This is the side piece of the white rim round the deck of a pool robot, 20,000 a year, in full sun and chlorinated water. With the deck's centre as datum and heights from the lowest point of the hull's edge, which rises to both ends on an 830 mm radius, the rim's outline is 390 × 355 mm with 58 mm corners, its opening 348 × 319 mm and its top at 45 mm, rising to 48.5 mm beside the carrying handle; end pieces meet it 127 mm from the centre line. A carrying handle takes the room from 10 mm above the edge over the middle ±123 mm, two 9 mm hull pillars pass up to it at (182, ±31.5), screws come from below at (171.5, ±137), through hull pads that stand 1 mm above the edge, and at the corners a basket's skirt must close on the rail about 28 mm up; the handle's load goes to the hull, not through this piece.

The rail carries no lifting load, so it can be a thin shell. ASA keeps its colour in the sun, and an injection mould gives the curved show face directly.

The shape follows from the handle: two full-height corners joined by a strip only 10 mm high, which runs under it. The outer wall and top are 2.5 mm thick and the inner wall about 2.2 mm. All of it is open below, so one core forms the inside. The outside leans 1° for release, and the top outer edge is rounded to 7 mm.

At each corner the inner wall steps 3 mm into the opening, as a ledge for the basket's skirt. Two bosses hang from the top at (171.5, ±137) and take 3.5 mm tapping screws, so no screw shows from above. Each screw hole runs on far past the screw's tip, to about 2.8 mm under the top face, where the wall is 2.5 mm. A hole 1.5 mm shorter would leave a lump 4.3 mm thick there, and so a sink mark on the show face. The mould gives the top a fine grain, VDI 3400 Ref. 27, to hide the slight mark that the boss's own wall still leaves. The designers of the end pieces and the handle, whose tops run on from this one, are asked for the same grain. Holes of 9.2 mm let the hull's pillars through. The end faces lean 0.6°, so the seam is closest at the top, where it is seen.

The model, in CadQuery:

```python
"""Side rail. x runs to the side and z up; the lowest point of the hull's edge, from which the brief gives heights, lies at z = 166."""

import math
import cadquery as cq

WALL = 2.5
PILOT = 2.7  # tapping screws, A4
BOSS = 7.4
EDGE_Z = 166
EDGE_R = 830
DECK, OPENING = (195, 177.5, 900, 900, 58), (174, 159.5, 3000, 880, 40)
DECK_Z = 211
DECK_ROUND = 7
SEAM_X = 127
RAIL_SCREW = (171.5, 137)
ARCH_Y = 123
ARCH_FOOT_Z = 214.5
ARCH_CORNER = 5
RAIL_H = 10
SILL_X = 182
SILL_SCREW_Y = 31.5
LEDGE_W = 3  # round each opening, for the basket's skirt to close on
SKIRT_H = 15
DOME = [(30, 239.5, 199), (60, 240, 200.5), (90, 236.5, 202.5), (120, 229, 204.5), (146, 218.5, 207), (170, 206, 205)]  # y, z in the middle, z at x = 185


def tan(angle):
    return math.tan(math.radians(angle))


def polar(r, angle):
    return r * math.cos(math.radians(angle)), r * math.sin(math.radians(angle))


def rod(d, z0, z1, x=0, y=0, draft=0):
    """A boss or a pin, d across at z0, that narrows toward z1."""
    h, start, way = abs(z1 - z0), cq.Vector(x, y, z0), cq.Vector(0, 0, math.copysign(1, z1 - z0))
    if draft:
        return cq.Solid.makeCone(d / 2, d / 2 - h * tan(draft), h, start, way)
    return cq.Solid.makeCylinder(d / 2, h, start, way)


def pilot(mouth, end, x=0, y=0):
    """The cored hole for a tapping screw."""
    return rod(PILOT + 0.1, mouth, end, x, y, 0.6)


def cushion(ax, ay, side_r, end_r, r, d, z):
    """An outline at z with bowed ends, bowed sides and round corners, grown by d."""
    cx, cy = ax - r, ay - r
    for _ in range(20):
        cy = ay - end_r + math.sqrt((end_r - r) ** 2 - cx ** 2)
        cx = ax - side_r + math.sqrt((side_r - r) ** 2 - cy ** 2)
    low, high = math.degrees(math.asin(cy / (side_r - r))), math.degrees(math.acos(cx / (end_r - r)))
    a, b, c = [(cx + u, cy + v) for u, v in (polar(r + d, t) for t in (low, (low + high) / 2, high))]
    q = lambda p, sx, sy: (sx * p[0], sy * p[1])
    points = [
        a, b, c, (0, ay + d),
        q(c, -1, 1), q(b, -1, 1), q(a, -1, 1), (-ax - d, 0),
        q(a, -1, -1), q(b, -1, -1), q(c, -1, -1), (0, -ay - d),
        q(c, 1, -1), q(b, 1, -1), q(a, 1, -1), (ax + d, 0),
        a,
    ]
    points = [cq.Vector(x, y, z) for x, y in points]
    return cq.Wire.assembleEdges([cq.Edge.makeThreePointArc(*points[i:i + 3]) for i in range(0, 16, 2)])


def taper(low, high):
    """The solid between two like outlines at two heights."""
    return cq.Workplane(obj=cq.Solid.makeLoft([low, high], True))


def edge_z(y):
    return EDGE_Z + EDGE_R - math.sqrt(EDGE_R ** 2 - y * y)


def above_edge(h):
    """All that lies more than h above the arc of the deck's lower edge."""
    return (
        cq.Workplane("YZ", origin=(-260, 0, 0))
        .moveTo(-230, edge_z(230) + h)
        .threePointArc((0, EDGE_Z + h), (230, edge_z(230) + h))
        .lineTo(230, 320)
        .lineTo(-230, 320)
        .close()
        .extrude(520)
    )


def both_ends(shape):
    return shape.union(shape.rotate((0, 0, 0), (0, 0, 1), 180))


def deck_plan(z, d):
    return cushion(*DECK, d + (184 - z) * tan(1), z)


def opening(d, z0=150, z1=250):
    return taper(*(cushion(*OPENING, d + (z - 195) * tan(0.7), z) for z in (z0, z1)))


def handle_room(d):
    """What the carrying handles take out of the rim, grown by d."""
    wide = lambda z: ARCH_Y + d + (z - ARCH_FOOT_Z) * tan(0.7)
    between = (
        cq.Workplane("YZ", origin=(-250, 0, 0))
        .polyline([(-wide(150), 150), (wide(150), 150), (wide(300), 300), (-wide(300), 300)])
        .close()
        .extrude(500)
    )
    return above_edge(RAIL_H - d).intersect(between).edges("|X").edges("<Z").fillet(ARCH_CORNER + d)


def rim_body(d):
    """The rim all round the deck, grown by d; it rises toward the feet of the carrying handles."""
    top, rise = DECK_Z + d, ARCH_FOOT_Z - DECK_Z
    ramp = lambda s, t: (s * (ARCH_Y + 20 - 20 * t), top + rise * t * t)
    sky = (
        cq.Workplane("YZ", origin=(-250, 0, 0))
        .moveTo(200, top)
        .lineTo(*ramp(1, 0))
        .threePointArc(ramp(1, 0.6), ramp(1, 1.2))
        .lineTo(*ramp(-1, 1.2))
        .threePointArc(ramp(-1, 0.6), ramp(-1, 0))
        .lineTo(-200, top)
        .lineTo(-200, 300)
        .lineTo(200, 300)
        .close()
        .extrude(500)
    )

    def brow(e):
        p = e.positionAt(0.5)
        return p.z > top - 0.01 and e.geomType() != "LINE" and max(abs(p.x), abs(p.y)) > 150

    body = taper(deck_plan(150 + d, d), deck_plan(230, d)).cut(sky).cut(handle_room(-d))
    return body.edges().filter(brow).fillet(DECK_ROUND + d)


def seam_wedge(x0, x1):
    s = lambda z: (DECK_Z - z) * tan(0.6)
    return (
        cq.Workplane("XZ", origin=(0, 220, 0))
        .polyline([(x0 + s(130), 130), (x1 - s(130), 130), (x1 - s(250), 250), (x0 + s(250), 250)])
        .close()
        .extrude(440)
    )


def ledge(d):
    """Under a basket's skirt the rim's inner wall steps into the opening: that step less a wall of d, at the rear"""
    start = lambda z: ARCH_Y + 0.2 + d + (z - ARCH_FOOT_Z) * tan(0.7)
    end = (
        cq.Workplane("YZ", origin=(-180, 0, 0))
        .polyline([(start(155), 155), (165, 155), (165, 210), (start(210), 210)])
        .close()
        .extrude(360)
    )
    return (
        opening(0.9 * d + 1, 145, 215)
        .cut(opening(0.9 * d - LEDGE_W, 140, 220))
        .intersect(end)
        .intersect(under_dome(SKIRT_H + 0.03 + d))
    )


def rim_shell():
    near_opening = opening(0.5).val()

    def inside(e):
        p = e.positionAt(0.5)
        return p.z > DECK_Z - 0.01 and abs(p.y) > ARCH_Y + 1 and near_opening.isInside(p)

    return (
        rim_body(0)
        .cut(opening(0))
        .edges()
        .filter(inside)
        .fillet(2)
        .union(both_ends(ledge(0)))
        .cut(rim_body(-WALL).cut(opening(WALL - 0.3, 140, 260)))
        .cut(both_ends(ledge(WALL)))
    )


def under_dome(depth):
    """All that lies more than depth under the domed top of a basket."""
    sections = [
        cq.Workplane("XZ", origin=(0, y, 0))
        .moveTo(-185, side - depth)
        .threePointArc((0, mid - depth), (185, side - depth))
        .lineTo(185, 10 - depth)
        .lineTo(-185, 10 - depth)
        .close()
        .val()
        for y, mid, side in DOME
    ]
    return cq.Workplane(obj=cq.Solid.makeLoft(sections))


# The top's fine grain comes from the mould and isn't drawn
rail = rim_shell().intersect(seam_wedge(SEAM_X + 0.1, 250)).intersect(above_edge(0.1))
for s in (-1, 1):
    x, y = RAIL_SCREW[0], s * RAIL_SCREW[1]
    rail = (
        rail.union(cq.Workplane(obj=rod(BOSS + 0.4, DECK_Z - 1.5, edge_z(y) + 1, x, y, 0.6)))
        .cut(cq.Workplane(obj=pilot(edge_z(y), DECK_Z - WALL, x, y)))  # up to the top's own wall, against a sink mark
        .cut(cq.Workplane(obj=rod(9.2, EDGE_Z, EDGE_Z + 15, SILL_X, s * SILL_SCREW_Y)))
    )

result = rail
```
